This deck is the floor of a closed cabinet at one end of a hand-pushed cart; it carries a 200 N bag and a pair of castors at up to 500 N each. From the centre of its underside, y = +237.5 is the joint to the 525 mm wide centre base, which has its own castors just beyond and pulls on two M8 bolts at x = ±131, z = 25, with 40 mm square washers and up to 1,300 N each at the foot of a ramp; the castors' 25 mm steel tubes enter from below at x = ±235.5, y = -210.5 and must stop at z = 66. Two 50 mm thick frames stand on z = 75, flush with the ends at y = ±237.5, each with two tenons 46 thick and 36 long at x = ±182, one 51.7 wide at the root and the other 49.6 to allow for shrinkage, both narrowing by 0.5° a side, and screws from inside the deck at z = 54. The outer frame's foot has two notches in its outer face at x = ±131, 48 wide, 55 high and 10 deep; the deck continues each down to z = 22 as a seat 28 wide and 8 deep, with a 4 mm hole at z = 29; 6,000 decks are needed a year.

Only the outer end needs castors, since the centre base supports the joint. I mould the deck in polypropylene: a flat 3 mm top for the bag, 40 mm ribs and two 62 mm beams below.

The bolt pull at the joint governs. Each square washer lies between full-depth ribs, which then taper into the deck ribs over about 140 mm, so there is no sudden step in stiffness.

The castor bosses are boxed in by ribs and the skirt's corner. Their bores grip the steel tube by 0.1 mm on four lands. The underside of the 3 mm top is at z = 72, so diagonal bars across each bore stop the tube at 66.

The screw notches in the tenon sockets' inner walls are open below, so the mould's core forms them without slides. On ramps the outer screws may bed into these notches.

The model, in CadQuery:

```python
"""End base."""

import math
import cadquery as cq

WIDTH = 525
CABINET = 475
DECK = 75
FRAME_T = 50
WALL = 3
DRAFT = 0.5
SLOPE = math.tan(math.radians(DRAFT))
STRIP = 1
RECESS = 6
SEAT_X, SEAT_W, SEAT_DEPTH, SEAT_Z = 131, 28, 8, 22
DECK_RIB = 2.2
RIB_H = 40
BEAM = 2.6
BEAM_H = 62
BASE_RIB_PITCH = 75
RUN_OUT = 150
CASTOR_IN, CASTOR_BOSS, CASTOR_BOX, TIE, LAND = 27, 34, 50, 4, 12
TUBE_D = 25
TUBE_IN = DECK - RECESS - WALL
TUBE_GRIP = 0.1
TENON_X = 182
TENON_W = 52
SCREW_AT = 21
SLOT_W = 7
SLOT_H = 5.2
SOCKET_T = FRAME_T + 4
BOLT_Z = 25
BOLT_HOLE = 9
PLATE = 40
PLATE_RIB = (PLATE + WALL + 1) / 2
SMALL_HOLE = 4
SIDES = (-1, 1)


def at(*points):
    return cq.Workplane("XY").pushPoints(points)


def rounded(w, l, r):
    return cq.Workplane("XY").placeSketch(cq.Sketch().rect(w, l).vertices().fillet(r).reset())


def pad(profile, z0, z1, draft=DRAFT):
    """Extrudes a profile from z0 to z1, narrowing by the draft."""
    solid = profile.extrude(abs(z1 - z0), taper=draft)
    if z1 < z0:
        solid = solid.mirror("XY")
    return solid.translate((0, 0, z0))


def skirt_block(half, run, y):
    """A length of the deck's outside, with its top corners rounded."""
    top = half - DECK * SLOPE
    return (
        cq.Workplane("XZ", origin=(0, y, 0))
        .polyline([(half, 0), (top, DECK), (-top, DECK), (-half, 0)])
        .close()
        .extrude(run / 2, both=True)
        .edges("|Y and >Z")
        .fillet(2)
    )


roof = DECK - WALL
end = CABINET / 2

# A deck's shell, open below, with raised strips on its sides
body = skirt_block(WIDTH / 2 - STRIP, CABINET, 0)
for s in SIDES:
    body = body.union(skirt_block(WIDTH / 2, FRAME_T, s * (CABINET - FRAME_T) / 2))
body = (
    body.edges()
    .filter(lambda e: abs(e.Center().y) > end - 0.01 and e.Center().z > 1)
    .fillet(1.5)
)
body = body.cut(pad(rounded(WIDTH - 2 * (STRIP + WALL), CABINET - 2 * WALL, 2), 0, roof))

# Two seats in the outer end (y = -237.5), each with a hole through its back
seat_y = -end + (SEAT_DEPTH + WALL + 1) / 2
body = body.union(
    pad(
        at(*[(s * SEAT_X, seat_y) for s in SIDES]).rect(SEAT_W + 2 * WALL, SEAT_DEPTH + WALL - 1),
        roof,
        SEAT_Z - WALL,
    )
)
seat = pad(rounded(SEAT_W, 2 * SEAT_DEPTH, 1), DECK, SEAT_Z)
for s in SIDES:
    body = body.cut(seat.translate((s * SEAT_X, -end, 0)))
body = body.cut(
    cq.Workplane("XZ", origin=(0, -end, 0))
    .pushPoints([(s * SEAT_X, SEAT_Z + 7) for s in SIDES])
    .circle(SMALL_HOLE / 2)
    .extrude(-(SEAT_DEPTH + 2 * WALL))
)

# Ribs
inner = TENON_X - (TENON_W + WALL) / 2
beam = WIDTH / 2 - CASTOR_IN - CASTOR_BOX / 2
side = WIDTH / 2 - STRIP - WALL / 2
bolt_rib = SEAT_X - PLATE_RIB
rows = [-BASE_RIB_PITCH, 0, BASE_RIB_PITCH]
body = body.union(
    pad(
        at(*[(x, 0) for x in (-inner, -bolt_rib, 0, bolt_rib, inner)]).rect(DECK_RIB, CABINET - WALL),
        roof,
        roof - RIB_H,
    )
)
body = body.union(
    pad(at((-beam, 0), (beam, 0)).rect(BEAM, CABINET - WALL), roof, roof - BEAM_H)
)

# The ribs beside the module bolts carry the chassis over the foot of a ramp
tip = end - FRAME_T - RUN_OUT
run_outs = pad(
    at(*[(s * x, tip + RUN_OUT / 2) for s in SIDES for x in (bolt_rib, inner)]).rect(BEAM, RUN_OUT),
    roof,
    0,
)
run_outs = run_outs.cut(
    cq.Workplane("YZ")
    .polyline([(end - SOCKET_T - 1, 0), (tip, 0), (tip, roof - RIB_H + 1)])
    .close()
    .extrude(WIDTH / 2, both=True)
)
body = body.union(run_outs)

# The cross ribs leave a channel open behind each screw, for the driver
body = body.union(
    pad(at(*[(0, y) for y in rows]).rect(2 * inner, DECK_RIB), roof, roof - RIB_H)
)
body = body.union(
    pad(
        at(*[(s * (side + beam) / 2, y) for s in SIDES for y in rows]).rect(side - beam, DECK_RIB),
        roof,
        roof - RIB_H,
    )
)

# Each boss is tied four ways into a box that two walls close with the skirt's corner
castor_y = CASTOR_IN - end
castors = [(s * (WIDTH / 2 - CASTOR_IN), castor_y) for s in SIDES]
body = body.union(pad(at(*castors).circle(CASTOR_BOSS / 2), roof, 0))
for w, l in ((CASTOR_BOX, TIE), (TIE, CASTOR_BOX)):
    body = body.union(pad(at(*castors).rect(w, l), roof, 0))
body = body.union(
    pad(at(*[(x, y + CASTOR_BOX / 2) for x, y in castors]).rect(CASTOR_BOX, TIE), roof, 0)
)
body = body.union(
    pad(at(*[(s * beam, castor_y + 1) for s in SIDES]).rect(TIE, CASTOR_BOX + WALL), roof, 0)
)
body = body.cut(pad(at(*castors).circle((TUBE_D + 1.4) / 2), 0, roof))
# the bore is drafted between four straight lands that grip the steel socket
for w, l in ((TUBE_D + 3, LAND), (LAND, TUBE_D + 3)):
    body = body.union(pad(at(*castors).rect(w, l), roof, 0))
body = body.cut(pad(at(*castors).circle((TUBE_D - TUBE_GRIP) / 2), 0, roof, draft=0))

# stops for the steel sockets
stop = pad(cq.Workplane("XY").rect(TUBE_D + 4, TIE), roof, TUBE_IN)
for x, y in castors:
    for s in SIDES:
        body = body.union(stop.rotate((0, 0, 0), (0, 0, 1), 45 * s).translate((x, y, 0)))

# four tapered sockets for the frames' tenons
body = body.union(
    pad(
        cq.Workplane("XY")
        .rarray(2 * TENON_X, CABINET - (SOCKET_T + WALL) + 1, 2, 2)
        .rect(TENON_W + 2 * WALL + 1, SOCKET_T - WALL + 1),
        roof,
        DECK / 2,
    )
)
body = body.cut(
    pad(
        cq.Workplane("XY")
        .rarray(2 * TENON_X, CABINET - (FRAME_T + WALL + 0.8), 2, 2)
        .rect(TENON_W, FRAME_T - WALL + 0.2),
        DECK,
        DECK / 2,
    )
)

# screw notches in the end base's sockets, open below
notch_low, notch_top = DECK / 2 - 1, DECK - SCREW_AT + SLOT_H / 2
notch = (
    cq.Workplane("XZ")
    .polyline(
        [
            (SLOT_W / 2 + 0.3, notch_low),
            (SLOT_W / 2, notch_top),
            (-SLOT_W / 2, notch_top),
            (-SLOT_W / 2 - 0.3, notch_low),
        ]
    )
    .close()
    .extrude((SOCKET_T + 3 - FRAME_T) / 2, both=True)
    .edges("|Y and >Z")
    .fillet(SLOT_H / 2)
)
notch_y = end - (SOCKET_T + FRAME_T + 1) / 2
for i in SIDES:
    for j in SIDES:
        body = body.cut(notch.translate((i * TENON_X, j * notch_y, 0)))

# carries the socket's wall down beside the bolt
body = body.union(
    pad(
        at(*[(s * (inner - 0.2), (CABINET - SOCKET_T) / 2) for s in SIDES]).rect(WALL, SOCKET_T - 2),
        roof,
        0,
    )
)

# each plate washer lies between two full-depth ribs
body = body.union(
    pad(
        at(*[(s * bolt_rib, (CABINET - SOCKET_T) / 2 - 1) for s in SIDES]).rect(WALL, SOCKET_T),
        roof,
        0,
    )
)
body = body.cut(
    cq.Workplane("XZ", origin=(0, end, 0))
    .pushPoints([(s * SEAT_X, BOLT_Z) for s in SIDES])
    .circle(BOLT_HOLE / 2)
    .extrude(2 * WALL)
)

result = body
```
